Both arms of a reception robot hang from brackets on its central mast. This part gives those brackets their seat.

Datum: mast axis, 1,211 mm above the floor; x left, y rearward, z up.

- The mast is a 30 mm square steel tube, whose back face is at y = 15.
- The brackets lie against a common plane at y = 21. Their M6 bolts are at (x, z) = (±37.5, 28.0) and (±31.7, -27.7).
- Once the chest is on, only the rear is open to a tool.
- When a visitor leans on the screen that the arms hold, each bracket brings about 110 N down and 18 N m that tips the arm forward.
- Indoor use, hidden inside the body.
- One per robot, 200 a year.

The mast is narrower than the bolt pattern, so the load has to cross from bolts up to 37.5 mm out to a tube edge at 15 mm. A flat plate welded to the mast's back does this. It is laser-cut from S235, 92 x 84 mm with 6 mm corners, and coated together with the mast.

The distance from the tube to the brackets' plane sets the thickness at 6 mm. That also gives M6 about six turns of thread, so the holes are tapped and every bolt is driven from the rear, with no nut to hold on the chest side.

For strength, 18 N m over the 55.7 mm between upper and lower bolts is about 325 N. At the upper bolt, where the bracket presses on the plate, it acts 22.5 mm beyond the tube: 325 x 22.5 = 7.3 N m on half the plate's height. With 42 x 6² / 6 = 252 mm³, that is 29 MPa. The outermost holes have their centres 8.5 mm from the edge, which leaves 5.5 mm of steel beside the thread.

CAD program (CadQuery, mm):

```python
"""Shoulder plate, drawn flat. The origin is the middle of its rear face, at the brief's y = 21; here x is left, y up and z forward."""

import cadquery as cq

SHOULDER_X, SHOULDER_Z, SHOULDER_LEAN = 141, 1200, 6
HEAVY = 6
SHOULDER_PLATE = (92, 84)
BRACKET_HOLES = ((-107, 28), (-107, -28))
SIDES = (1, -1)
SHOULDERS = [
    cq.Location((s * SHOULDER_X, 0, SHOULDER_Z), (0, 90 + s * (SHOULDER_LEAN - 90), 0)) for s in SIDES
]  # x points out of the shoulder's face
BRACKET_BOLTS = [
    (shoulder * cq.Location((x, 0, z))).toTuple()[0] for shoulder in SHOULDERS for x, z in BRACKET_HOLES
]
SHOULDER_PLATE_Z = round(sum(z for _, _, z in BRACKET_BOLTS) / len(BRACKET_BOLTS))

plate = (
    cq.Workplane("XY")
    .rect(*SHOULDER_PLATE)
    .extrude(HEAVY)
    .edges("|Z")
    .fillet(6)
    .faces(">Z")
    .workplane(origin=(0, 0, 0))
    .pushPoints([(x, z - SHOULDER_PLATE_Z) for x, _, z in BRACKET_BOLTS])
    .hole(6)
)

result = plate
```
